Please design the frame of a hand gear puller. Take the middle of the screw bore, at mid-height, as datum.

- An M10 x 1.5 screw enters from above, point first, and pushes the frame up with 9.8 kN.
- Three jaw sets hang 120 degrees apart. A fourth, spare position lies opposite one of them.
- Each set pivots on a 5 mm bolt, tangential, 21 mm from the axis at mid-height. Two links clamp a 9 mm width there and pull 4.0 kN, down and up to 36 degrees outward.
- Link ends come within 14.5 mm of the axis.
- Bolt heads, 9 mm over their corners, slide in along the pivot axis past the next position.
- Each jaw leans on the frame 27 mm out at mid-height, pressing inward with about 2 kN. It must not bear on a lower corner.

It lives in oily workshops. We need 50,000 a year.

Four arms round a threaded hub suit a drop forging in C45, parted at mid-height and drawn along the bore, then hardened and tempered. The hub is 22 mm across at the parting, which leaves 6 mm of wall round the thread there. Its 13.5 mm height keeps about 11 mm of full thread between the countersink and the forged dimple: 9,800 / (π x 9.03 x 11 / 2) = 63 MPa in shear.

The lugs are 7.4 mm wide, with low bosses bringing them to the 9 mm clamp width. Each boss is only 7.6 mm across its face and slopes away at 45 degrees. That leaves 4.7 mm from the neighbouring bolt's axis, enough for a head of 4.5 mm half-width.

The lug ends slope back 15 degrees above and below the parting, so a leaning jaw bears on the middle. The bore is drilled, countersunk and tapped in one set-up; the 5.3 mm cross holes are drilled in a jig.

The model, in FreeCAD:

```python
"""Yoke."""

from math import radians, sin, sqrt, tan

import FreeCAD as App
import Part
from FreeCAD import Vector

THREAD_D = 10
PIVOT_HOLE = 5.3  # ISO 273 fine
BOSS_WIDTH = 9  # over a lug's two coined bosses
DRAFT = 5  # degrees, on the flanks of hub and lugs
HUB_D, HUB_HEIGHT, HUB_FILLET = 22, 13.5, 3
COUNTERSINK_D, DIMPLE_DEPTH = 11, 2  # the bore is tapped through, into a forged dimple underneath
JAW_LUGS, SPARE_LUG = (210, 330, 90), 270
LUGS = (*JAW_LUGS, SPARE_LUG)
LUG_REACH, LUG_WIDTH, LUG_END_HEIGHT, LUG_CORNER, LUG_EDGE_R = 27, 7.4, 12, 2, 1.5
LUG_END_DRAFT = 15  # keeps a leaning tail off the lug's lower corner, where it would lever the toe open
LUG_HOLE_R = 21  # the spare lug has the same hole
LUG_BOSS_D, LUG_BOSS_SLOPE = 7.6, 45  # with the lug's round edges, it leaves the next lug's bolt head a way in
LUG_BOSS_DRAFT, LUG_BOSS_SINK = 3.5, 0.5  # each half lies so far into the parting, for draft at its rim

ORIGIN, UP = Vector(0, 0, 0), Vector(0, 0, 1)


def top_edges(half):
    """The edges of half a forging where its drafted flanks meet its top."""
    steep = tan(radians(DRAFT + 1))
    flanks, tops = [], []
    for face in half.Faces:
        u0, u1, v0, v1 = face.ParameterRange
        rise = face.normalAt((u0 + u1) / 2, (v0 + v1) / 2).z
        if rise > steep:
            tops += face.Edges
        elif rise > 0:
            flanks += face.Edges
    return [edge for edge in flanks if any(edge.isSame(top) for top in tops)]


def lug_pins():
    """At each lug's hole: z along the hole, x outward, y up."""
    hole = App.Placement(Vector(LUG_HOLE_R, 0, 0), App.Rotation(Vector(1, 0, 0), 90))
    return [App.Placement(ORIGIN, App.Rotation(UP, angle)) * hole for angle in LUGS]


def yoke_plan(height):
    """The outline of hub and lugs at a height above the parting, drawn in by the draft."""
    inset = height * tan(radians(DRAFT))
    reach = LUG_REACH + 1 - inset
    hub_r = HUB_D / 2 - inset
    flank = LUG_WIDTH / 2 - inset
    fillet = HUB_FILLET + inset

    # one lug along x, from its tip to the hub
    centre = Vector(sqrt((hub_r + fillet) ** 2 - (flank + fillet) ** 2), flank + fillet, 0)
    outward = centre * (1 / centre.Length)
    left = [
        Vector(reach, flank, 0),
        Vector(centre.x, flank, 0),
        centre + (Vector(0, -1, 0) - outward).normalize() * fillet,
        outward * hub_r,
    ]
    right = [Vector(p.x, -p.y, 0) for p in reversed(left)]

    angles = sorted(LUGS)
    curves = []
    for angle, following in zip(angles, angles[1:] + [angles[0] + 360]):
        turn = App.Rotation(UP, angle)
        p = [turn.multVec(point) for point in right + left]
        between = App.Rotation(UP, (angle + following) / 2).multVec(Vector(hub_r, 0, 0))
        next_lug = App.Rotation(UP, following).multVec(right[0])
        curves += [
            Part.Arc(p[0], p[1], p[2]),
            Part.LineSegment(p[2], p[3]),
            Part.LineSegment(p[3], p[4]),
            Part.LineSegment(p[4], p[5]),
            Part.Arc(p[5], p[6], p[7]),
            Part.Arc(p[7], between, next_lug),
        ]
    return Part.Wire([curve.toShape() for curve in curves]).translated(Vector(0, 0, height))


def lug_boss():
    """The upper half of a lug's two bosses, in the frame of its pin."""
    rise = BOSS_WIDTH - LUG_WIDTH
    cone = Part.makeCone(
        LUG_BOSS_D / 2 + rise * tan(radians(LUG_BOSS_SLOPE)),
        LUG_BOSS_D / 2,
        rise,
        Vector(0, -LUG_BOSS_SINK, BOSS_WIDTH / 2 - rise),
    )
    drafted = BOSS_WIDTH / 2 - LUG_BOSS_D * tan(radians(LUG_BOSS_DRAFT))
    outline = Part.makePolygon([
        Vector(-LUG_BOSS_D, 0, -BOSS_WIDTH / 2),
        Vector(-LUG_BOSS_D, LUG_BOSS_D, -drafted),
        Vector(-LUG_BOSS_D, LUG_BOSS_D, drafted),
        Vector(-LUG_BOSS_D, 0, BOSS_WIDTH / 2),
        Vector(-LUG_BOSS_D, 0, -BOSS_WIDTH / 2),
    ])
    envelope = Part.Face(outline).extrude(Vector(2 * LUG_BOSS_D, 0, 0))
    return cone.fuse(cone.mirror(ORIGIN, UP)).common(envelope)


def round_corner(before, corner, after, radius):
    """Start, middle and end of the arc that rounds a corner."""
    back = (before - corner).normalize()
    ahead = (after - corner).normalize()
    half_angle = back.getAngle(ahead) / 2
    setback = radius / tan(half_angle)
    middle = corner + (back + ahead).normalize() * (radius / sin(half_angle) - radius)
    return corner + back * setback, middle, corner + ahead * setback


def yoke_forging():
    top = HUB_HEIGHT / 2
    rim = Vector(LUG_REACH, 0, 0)
    lug_end = Vector(LUG_REACH - LUG_END_HEIGHT / 2 * tan(radians(LUG_END_DRAFT)), 0, LUG_END_HEIGHT / 2)
    shoulder = Vector(HUB_D / 2 + HUB_FILLET, 0, top)
    hub_top = Vector(0, 0, top)
    toe = round_corner(rim, lug_end, shoulder, LUG_CORNER)
    crown = round_corner(lug_end, shoulder, hub_top, LUG_REACH)
    side = [
        Part.LineSegment(ORIGIN, rim),
        Part.LineSegment(rim, toe[0]),
        Part.Arc(*toe),
        Part.LineSegment(toe[2], crown[0]),
        Part.Arc(*crown),
        Part.LineSegment(crown[2], hub_top),
        Part.LineSegment(hub_top, ORIGIN),
    ]
    turned = Part.Face(Part.Wire([curve.toShape() for curve in side])).revolve(ORIGIN, UP, 360)

    half = Part.makeLoft([yoke_plan(0), yoke_plan(top)], True, True).common(turned)
    half = half.makeFillet(LUG_EDGE_R, top_edges(half))

    boss = lug_boss()
    for pin in lug_pins():
        half = half.fuse(boss.transformed(pin.toMatrix()))

    dimple = Part.makeCone(
        COUNTERSINK_D / 2,
        COUNTERSINK_D / 2 - DIMPLE_DEPTH,
        DIMPLE_DEPTH,
        Vector(0, 0, -HUB_HEIGHT / 2),
    )
    return half.fuse(half.mirror(ORIGIN, UP)).cut(dimple)


yoke = yoke_forging()
pivot = Part.makeCylinder(PIVOT_HOLE / 2, 2 * BOSS_WIDTH, Vector(0, 0, -BOSS_WIDTH))
for pin in lug_pins():
    yoke = yoke.cut(pivot.transformed(pin.toMatrix()))

bore = Part.makeCylinder(THREAD_D / 2, 2 * HUB_HEIGHT, Vector(0, 0, -HUB_HEIGHT))
countersink = Part.makeCone(
    COUNTERSINK_D / 2, 0, COUNTERSINK_D / 2, Vector(0, 0, HUB_HEIGHT / 2), Vector(0, 0, -1)
)
result = yoke.cut(bore).cut(countersink)
Part.show(result)
```
